This shell holds one large arm joint and passes its load to the next link through a side port. Datum: where the barrel's axis (z, rearward) crosses the port's (x).

- Seal ring: 112.8 mm, slides in 6.5 mm from the mouth at z = -58.35.
- Gear: 110 mm, against a shoulder at z = -24.35; twelve M4 at radius 51, from 15°.
- Stator: 80 mm, z = -16.85 to 5.15.
- Rear plate: 77.5 mm register, seated at z = 13.8; M3 at radius 47, at 60, 150, 210, 300°.
- Next link: 116 mm across, face at x = 70.5; spigot 111.9 × 2 mm. Where the link is another joint, its flange also has a collar, 92 mm across, that reaches 9 mm in from the face. At radius 51, five M4 each side, 30° apart, centred on ±y, and a 4 mm dowel rearward.
- Cap: on a foam gasket, squeezed to 1 mm. The gasket's seat crosses the axis at z = 38.5, rising 20.5° toward the port.

Wires run from behind the plate out of the port. Gear and motor must be concentric. Worst torque 233 N m. IP54. 4,500 a year.

At 4,500 a year a die pays, and the shape suits one: two equal cylinders, cored from the front, the rear and the port, with 1 to 1.25° of draft. A380 fills the thin walls. The barrel is 116 mm across, which leaves 3 mm over the gear.

Casting alone can't centre a gear, so the seats of gear, stator and rear plate are fine-bored. A 6 mm shelf between gear and motor takes the gear's screws. Behind it a sleeve holds the stator, with ribs that carry the plate's threads.

The port's core stops at the gear's wall and opens into the rear room, which gives the wires their way. Bosses round the port hold the M4 threads, 9 mm deep. A soft blend runs round the crotch of the tee, where the load turns the corner. A 2.6 mm spigot on the slanted rim centres the cap and takes a push on it. Powder coat covers the outside, with the machined seats masked.

The model, in build123d:

```python
"""Large housing."""

from functools import cache
from math import cos, radians, sin, sqrt, tan
from types import SimpleNamespace
from build123d import *

LEAD, BREAK = 0.5, 0.3  # lead-in chamfer, broken edge
TIGHT = 0.01
PITCH = {2: 0.4, 2.5: 0.45, 3: 0.5, 4: 0.7, 6: 1}
WASHER = {3: (6, 0.6), 4: (8, 0.8)}
DOWEL, DOWEL_LENGTH, DOWEL_PROUD, DOWEL_ANGLE = 4, 10, 3.5, 180  # ISO 2338, on the screw circle of each large connection
DRAFT, STOCK = 1.25, 0.6  # of the die castings
MODULE_SIZES = dict(
    name=("Large", "Small"),
    r=(58, 37.5),  # barrel and port
    port=(70.5, 46.5),  # to the port's face
    out=(65.35, 48.15),  # to the output's face
    edge=(2.2, 2.5),  # the bright edge of the output flange
    rim=(38.5, 23),  # the slanted rear rim, on the axis
    slant=(20.5, 23),
    sweep=(36, 26),  # where the blends of the tee begin on its flanks
    sweep_rear=(30, 19),
    cap_top=(68, 56),
    cap_crown=(2.5, 1.5),
    cap_shoulder=(9, 8.5),  # radius
    cap_lean=(5.5, 3),
    cap_screw_r=(48.5, 29.5),
    cap_screws=(4, 3),
    cap_pillar=(15, 10),
    wall=(3, 2.5),
    rim_spigot=(2.6, 3),  # centres the cap
    rim_land=(1.5, 1),  # outside the spigot, under the gasket
    screw=(4, 3),
    screw_length=(12, 10),
    port_screw_r=(51, 31),
    port_side_screws=(5, 4),  # on each side of a port
    port_screw_pitch=(30, 45),  # degrees
    odd_screw=(0, 5),  # degrees that one stands out of step, so that a flange without a dowel fits one way only
    port_thread=(9, 7),
    port_depth=(53, 32),  # of the port's core
    port_spread=(66, 64),  # degrees each way over which it opens into the barrel
    eye=(8.5, 6.8),  # of a keyhole
    twist=(9, 11),  # degrees from a keyhole's eye to its end
    gear_size=(25, 14),  # hat-type strain wave gear with crossed roller bearing
    gear_r=(55, 35),
    gear_length=(34, 23.5),
    gear_screws=(12, 8),
    gear_screw_r=(51, 32),
    gear_screw_length=(30, 25),
    race_r=(44, 27),
    race_start=(12, 7),
    hat=(3, 2.4),  # flange of the flexspline
    teeth_r=(32, 18),
    spline_r=(42.5, 25),
    spline_width=(10, 6),
    spline_screw_r=(38.5, 22),
    spline_screws=(16, 8),
    spline_screw_length=(22, 16),  # through flange and toothed ring, into the bearing's inner ring
    race_thread=(8, 6),
    spline_seal=(67, 37),  # O-ring bores
    hat_seal=(91, 55),
    cam_seat_r=(12, 8),
    cam_length=(14, 10),
    stator_r=(40, 25),
    air_gap_r=(24, 14.5),
    stack=(22, 14),
    end_turns=(6, 4),
    lead_angle=(-12, -18),  # where the motor's leads leave the end turns, along the axis
    lead_r=(35, 21),
    lead_slot=(9, 7),  # in the rear plate
    axle_r=(12.5, 8.5),
    axle_bore_r=(9.5, 6.5),
    rotor_seat_r=(14, 9.5),
    bearing=(6805, 6803),
    bearing_r=(18.5, 13),
    bearing_split_r=(14.4, 9.95),
    bearing_width=(7, 5),
    bore_ring=((1.5, 2.3, 0.6), (1, 1.75, 0.4)),  # snap ring behind the fixed bearing: thickness, width, depth of its groove
    preload_strip=(0.5, 0.3),  # with four waves: 145 and 57 N on the bearings
    seal_r=(16, 11.5),
    seal_width=(4, 3),
    front_plate=(3, 2.5),
    plate_screw_r=(47, 30),
    plate_screw_angles=((60, 150, 210, 300), (45, 135, 225, 315)),
    wire_way=(42, 26),  # the flat on rear plate and drive board
    clip=(1.2, 1),  # DIN 471 thickness
    clip_groove_r=(11.95, 8.1),
    shim_r=(17.5, 12),  # the brake's washers
    brake_strip=(0.5, 0.25),  # of each spring ring; the pair gives 360 and 97 N
    catch_r=(41, 26),  # the brake pin
    star_arm=((11, 3.2), (6, 2.4)),  # width at hub and tip
    star_root=(14, 8),  # radius
    slide_play=(0.3, 0.2),  # on the radius: room for the slide ring to grow by 60 K
    band_stretch=(0.5, 0.4),  # on the radius: more than the moulded flat ring strays
    tube_r=(9, 6),  # wire tube
    track_r=(30.6, 15.3),  # the encoder's master track, with poles of 1.5
    board_r=(52.5, 33.2),
    board_hole_r=(6.5, 4.5),  # the bus's plugs pass it
    grip=(10, 6),  # above the drive board, where the grommet's neck is tied onto the bus
    supply_wires=(4, 2),  # to each pole
    supply_sockets=([(-45, 3.75, 0), (16, 8.5, 0)], [(-15.5, 24, 270), (10, 2.5, 0)]),  # on the drive board: x and y of pin 1, and the way each opens
    motor_wire=("AWG16 PTFE", "AWG24 PTFE"),
    lead_pitch=(2.2, 1.4),
    lead_lengths=((48, 17, 26), (61, 16, 21)),  # of motor, brake and encoder
    shaft_tails=((32, 28), (24, 19)),  # of the bus, to power and data plug
    port_tails=((27, 21), (31, 21)),
    bus_length=(178, 140),  # free, from the grommet through the joint to the next hold
    motor_torque=((1.4, 3), (0.25, 0.7)),  # N m, rated and peak
    motor_constant=(0.12, 0.11),  # N m/A: 38 and 35 V of back EMF at full speed
    rated=(108, 11),  # N m at the output
    peak=(150, 28),
)
PEDESTAL, SPIGOT, PORT_LIP = 4, 2, 2  # output flange and the recess that takes it
BAND = 4.8
MOUTH_WALL = 1.3
SLIDE_SEAT = 6.5
SHELF, SLEEVE_WALL, STATOR_STEP, RIB = 6, 3, 1.25, 6.5
PLATE, PLATE_SPIGOT, PLATE_LIP, PLATE_THREAD, PRELOAD_GAP = 5, 1.5, 1.5, 6, 1.5  # rear plate
TUBE_SEAT = 5
TUBE_SEAL = 3
TUBE_PLAY = 0.04
AXLE_RING = (1.2, 1.5, 0.4)
RING_PLAY = 0.05
BRAKE_WASHER = 0.6
BRAKE_SPRINGS = 1.6
STAR_AT = 4
STAR = 1.5
BRAKE_SHIM = 0.3  # DIN 988, chosen from 0.1 to 0.5 at the slip test
LONG_PILLAR = 23
BOARD = 1.6


class Sizes(SimpleNamespace):
    __hash__ = object.__hash__


def module_sizes(column):
    """One column of the table, and the levels along the axis that follow from it."""
    s = Sizes(**{name: pair[column] for name, pair in MODULE_SIZES.items()})
    s.inner_r = s.r - s.wall
    s.recess_r = s.r - PORT_LIP
    s.plate_r = s.inner_r - 1.6
    s.slide_r = s.r - MOUTH_WALL - s.slide_play
    s.journal_r = s.tube_r - TUBE_PLAY
    s.port_angles = [side + (k - (s.port_side_screws - 1) / 2) * s.port_screw_pitch for side in (90, 270) for k in range(s.port_side_screws)]
    s.port_angles[1] += s.odd_screw
    s.motor_amps = round(s.motor_torque[0] / s.motor_constant, 1)
    s.z_face = -s.out
    s.z_washers = s.z_face + s.edge - WASHER[s.screw][1]
    s.z_mouth = s.z_face + s.edge + BAND
    s.z_gear = s.z_face + PEDESTAL
    s.z_hat = s.z_gear + s.gear_length
    s.z_shelf = s.z_hat + s.front_plate
    s.z_floor = s.z_shelf + SHELF
    s.z_stack = s.z_shelf + 1.5 + s.end_turns
    s.z_stack_end = s.z_stack + s.stack
    s.z_sleeve = s.z_stack_end + s.end_turns + 1.15 + PLATE_SPIGOT
    s.z_plate = s.z_sleeve + PLATE
    s.z_rear_bearing = s.z_plate - PLATE_LIP - PRELOAD_GAP - s.bearing_width
    s.z_front_bearing = s.z_shelf - s.bearing_width
    s.z_axle_ring = s.z_front_bearing - RING_PLAY - AXLE_RING[0]
    s.z_seal = s.z_axle_ring - LEAD - s.seal_width
    s.z_cam = s.z_gear + 0.5
    s.z_axle = s.z_cam + TUBE_SEAL
    s.z_tube = s.z_gear - TUBE_SEAT
    s.z_clips = (s.z_plate + STAR_AT - BRAKE_SPRINGS - BRAKE_WASHER - s.clip, s.z_plate + STAR_AT + STAR + BRAKE_WASHER + BRAKE_SHIM)
    s.z_board = s.z_plate + LONG_PILLAR
    s.z_cap_seat = s.z_board + BOARD + s.cap_pillar
    return s


LARGE = module_sizes(0)
LEAN = tan(radians(DRAFT))
UPRIGHT = (Align.CENTER, Align.CENTER, Align.MIN)


def polar(r, angle):
    return r * cos(radians(angle)), r * sin(radians(angle))


def circle_of(r, count, first):
    return [polar(r, first + k * 360 / count) for k in range(count)]


def port_screws(s, turn=0):
    return [polar(s.port_screw_r, angle + turn) for angle in s.port_angles]


def gear_screws(s):
    return circle_of(s.gear_screw_r, s.gear_screws, 180 / s.gear_screws)


def radial(r, z):
    """A place on the +x side whose z points outward."""
    return Pos(r, 0, z) * Rot(0, 90, 0)


def corners(profile):
    """The points of a closed profile; a third number chamfers that corner."""
    points = []
    for before, (r, z, *edge), after in zip([profile[-1], *profile], profile, [*profile[1:], profile[0]]):
        if not edge:
            points.append((r, z))
            continue
        for other in (before, after):
            step = Vector(other[0] - r, other[1] - z).normalized() * edge[0]
            points.append((r + step.X, z + step.Y))
    return points


def half_section(profile, rounded=(), radius=0):
    """The sketch of a profile of (radius, z), with a fillet at the rounded points."""
    with BuildSketch(Plane.XZ) as sketch:
        Polygon(*corners(profile), align=None)
        if rounded:
            fillet([sketch.vertices().sort_by_distance((*point, 0))[0] for point in rounded], radius)
    return sketch.sketch


def turned(profile):
    with BuildPart() as part:
        revolve(half_section(profile), Axis.Z)
    return part.part


def ring_profile(inner, outer, low, high, *edge):
    return [(inner, low, *edge), (outer, low, *edge), (outer, high, *edge), (inner, high, *edge)]


def drill_depth(d, thread):
    return thread + 2 * PITCH[d]


@cache
def tapped(d, thread):
    """A blind tapped hole from z = 0 down, with the drill's run-out and point."""
    core, deep = (d - PITCH[d]) / 2, drill_depth(d, thread)
    return turned([(0, 0), (d / 2, 0), (d / 2, -thread), (core, -thread), (core, -deep), (0, -deep - core * tan(radians(20)))])


def port_recess(s, z):
    """The lip, lead-in and floor that take an output flange's spigot, from the outside in."""
    return [(s.recess_r, z, BREAK), (s.recess_r, z - SPIGOT)]


DOWEL_AT, DOWEL_DEPTH = polar(LARGE.port_screw_r, DOWEL_ANGLE), DOWEL_LENGTH - DOWEL_PROUD
DOWEL_PRESS = DOWEL - 2 * TIGHT


def dowel_hole():
    """From z = 0 down; the dowel stands on its floor."""
    return turned(ring_profile(0, DOWEL_PRESS / 2, -DOWEL_DEPTH, 0))


def slanted(z, slant, x=0):
    return Plane(Pos(x, 0, z) * Rot(0, -slant, 0))


def tee(s):
    """Barrel and port of one diameter, with stock on both faces; a tangent blend runs round each side of the port."""
    r, far = s.r, 2 * s.r
    front = SimpleNamespace(way=-1, flank=s.sweep, along=s.port - r - 1, back=-s.z_mouth - r - 0.2)
    rear = SimpleNamespace(way=1, flank=s.sweep_rear, along=6, back=1)
    with BuildPart() as barrel:
        with Locations((0, 0, s.z_mouth - STOCK)):
            Cylinder(r, 2 * s.port, rotation=(0, 0, 180), align=UPRIGHT)
        with BuildSketch(Plane.XZ):
            Polygon((0, -front.flank), (far, front.flank - 2 * (r + front.back)), (far, 2 * (r + rear.back) - rear.flank), (0, rear.flank), align=None)
        extrude(amount=far, both=True, mode=Mode.SUBTRACT)
    with BuildPart() as stub:
        with BuildSketch(Plane.YZ):
            Circle(r)
        extrude(amount=s.port + STOCK)
        with BuildSketch(Plane.XZ):
            Polygon((s.sweep, 0), (2 * (r + front.along) - s.sweep, -far), (2 * far, 0), (2 * (r + rear.along) - s.sweep, far), align=None)
        extrude(amount=far, both=True, mode=Mode.INTERSECT)
    faces = [*barrel.faces().filter_by(GeomType.CYLINDER), *barrel.faces().filter_by(Axis.Z), *stub.faces().filter_by(GeomType.CYLINDER), *stub.faces().filter_by(Axis.X)]
    quarter = [1, sqrt(0.5), 1]  # the weights of a quarter ellipse
    for y in (r, -r):
        flank = [Edge.make_line((0, y, -front.flank), (0, y, rear.flank))]
        for blend in (front, rear):
            side = [(s.sweep, y, 0), (0, y, 0), (0, y, blend.way * blend.flank)]
            crotch = [(r + blend.along, blend.way * r), (r, blend.way * r), (r, blend.way * (r + blend.back))]
            net = [[point, (x, y, z), (x, 0, z)] for point, (x, z) in zip(side, crotch)]
            faces.append(Face.make_bezier_surface(net, [[u * v for v in quarter] for u in quarter]))
            flank.append(Edge.make_bezier(*side, weights=quarter))
        faces.append(Face(Wire(flank)))
    return Solid(Shell(faces)).fix()


def rim_top(s):
    return s.rim + s.r * tan(radians(s.slant))


def pocket_r(s, z):
    """The drafted inside of the barrel behind the shelf."""
    return s.inner_r - (rim_top(s) - z) * LEAN


@cache
def rear_core(s):
    """The room round the stator's sleeve, less the ribs that take the rear plate."""
    top, seat, sleeve = rim_top(s) + s.rim_spigot + 1, s.z_sleeve + STOCK, s.stator_r + SLEEVE_WALL - LEAD
    floor = [(sleeve + (seat - s.z_floor) * LEAN, s.z_floor), (pocket_r(s, s.z_floor), s.z_floor)]
    with BuildPart() as core:
        revolve(half_section([(0, seat), (sleeve, seat), *floor, (pocket_r(s, top), top), (0, top)], floor, 1), Axis.Z)
        with BuildSketch(Plane.XY.offset(s.z_floor - 1)):
            with Locations([Rot(0, 0, angle) * Pos(s.plate_screw_r, 0) for angle in s.plate_screw_angles]):
                Rectangle(20, RIB + 2 * (seat - s.z_floor + 1) * LEAN)
        extrude(amount=seat - s.z_floor + 1, taper=DRAFT, mode=Mode.SUBTRACT)
    return core.part


@cache
def front_core(s):
    """The seats of gear and stator as cast."""
    def seat(r, low, high):
        return [(r - BREAK, low - STOCK), (r - BREAK - (high - low) * LEAN * 0.8, high - STOCK)]

    end = s.z_sleeve + 2 * STOCK
    gear, stator = seat(s.gear_r, s.z_mouth, s.z_shelf), seat(s.stator_r, s.z_shelf, s.z_stack_end)
    with BuildPart() as core:
        revolve(half_section([(0, s.z_mouth - STOCK), *gear, *stator, *seat(s.stator_r - STATOR_STEP, s.z_stack_end, end), (0, end - STOCK)], gear[1:], 1), Axis.Z)
    return core.part


@cache
def port_core(s):
    """The room in the side port between its screw bosses; it stops at the gear's wall and opens into the rear room."""
    curb, top = s.z_floor + 1.5, rim_top(s) + 1
    bosses = [*s.port_angles, DOWEL_ANGLE] if s is LARGE else s.port_angles
    with BuildPart() as core:
        for depth in (-STOCK, s.port_depth):
            with BuildSketch(Plane.YZ.offset(s.port - depth)) as section:
                Circle(s.inner_r - depth * LEAN)
                with Locations([Rot(0, 0, angle - 90) * Pos(s.port_screw_r + 4, 0) for angle in bosses]):
                    SlotCenterToCenter(8, 2 * s.screw + (depth - SPIGOT - s.port_thread) * LEAN, mode=Mode.SUBTRACT)
                fillet([v for v in section.vertices() if Vector(v.X, v.Y).length > s.inner_r - depth * LEAN - 0.01 and abs(v.Y) > 0.01], 1.5)
        loft(ruled=True)
        for side in (1, -1):
            split(bisect_by=Plane.YZ.rotated((0, 0, side * (90 - s.port_spread))))
        revolve(half_section([(0, -s.port), (s.r, -s.port), (s.r, curb), (pocket_r(s, curb), curb), (pocket_r(s, top), top), (0, top)], [(s.r, curb)], 2), Axis.Z, mode=Mode.SUBTRACT)
    return core.part


def on_slant(s, r):
    """The half axes of a circle round the barrel, on the slanted rim."""
    return r / cos(radians(s.slant)), r


def rim_spigot(s, start=0, play=0):
    """It takes a push on the cap, which the pillars could not."""
    with BuildPart() as part:
        for height in (start, s.rim_spigot + play):
            with BuildSketch(slanted(s.rim + height, s.slant)):
                Ellipse(*on_slant(s, s.r - s.rim_land + play - height * LEAN))
        loft(ruled=True)
    return part.part


@cache
def housing_skin(s):
    skin, spigot = tee(s), rim_spigot(s)
    with BuildPart() as part:
        add(skin)
        split(bisect_by=slanted(s.rim, s.slant), keep=Keep.BOTTOM)
        add(spigot)
    return part.part


s = LARGE

skin, cores = housing_skin(s), [front_core(s), rear_core(s), port_core(s)]
slide_r, register_r = s.r - MOUTH_WALL, s.stator_r - STATOR_STEP
bores = [(0, s.z_mouth - 1), (s.r + 1, s.z_mouth - 1), (s.r + 1, s.z_mouth), (slide_r, s.z_mouth, BREAK), (slide_r, s.z_mouth + SLIDE_SEAT),
         (s.gear_r, s.z_mouth + SLIDE_SEAT, BREAK), (s.gear_r, s.z_shelf), (s.stator_r, s.z_shelf, LEAD), (s.stator_r, s.z_stack_end),
         (register_r, s.z_stack_end), (register_r, s.z_sleeve, BREAK), (s.plate_r + BREAK, s.z_sleeve), (s.plate_r + BREAK, s.z_sleeve + 1), (0, s.z_sleeve + 1)]
recess = turned([(0, 1), (s.r + 1, 1), (s.r + 1, 0), *port_recess(s, 0), (0, -SPIGOT)])
with BuildPart() as part:
    add(skin)
    for core in cores:
        add(core, mode=Mode.SUBTRACT)
    revolve(half_section(bores), Axis.Z, mode=Mode.SUBTRACT)
    with Locations(radial(s.port, 0)):
        add(recess, mode=Mode.SUBTRACT)
    with Locations(radial(s.port - SPIGOT, 0)), Locations(port_screws(s)):
        add(tapped(s.screw, s.port_thread), mode=Mode.SUBTRACT)
    if s is LARGE:
        with Locations(radial(s.port - SPIGOT, 0)), Locations(DOWEL_AT):
            add(dowel_hole(), mode=Mode.SUBTRACT)
    with Locations((0, 0, s.z_shelf)), Locations(gear_screws(s)):
        Cylinder(s.screw / 2, SHELF + 1, align=UPRIGHT, mode=Mode.SUBTRACT)
    with Locations([(*polar(s.plate_screw_r, angle), s.z_sleeve) for angle in s.plate_screw_angles]):
        add(tapped(3, PLATE_THREAD), mode=Mode.SUBTRACT)

result = part.part
```
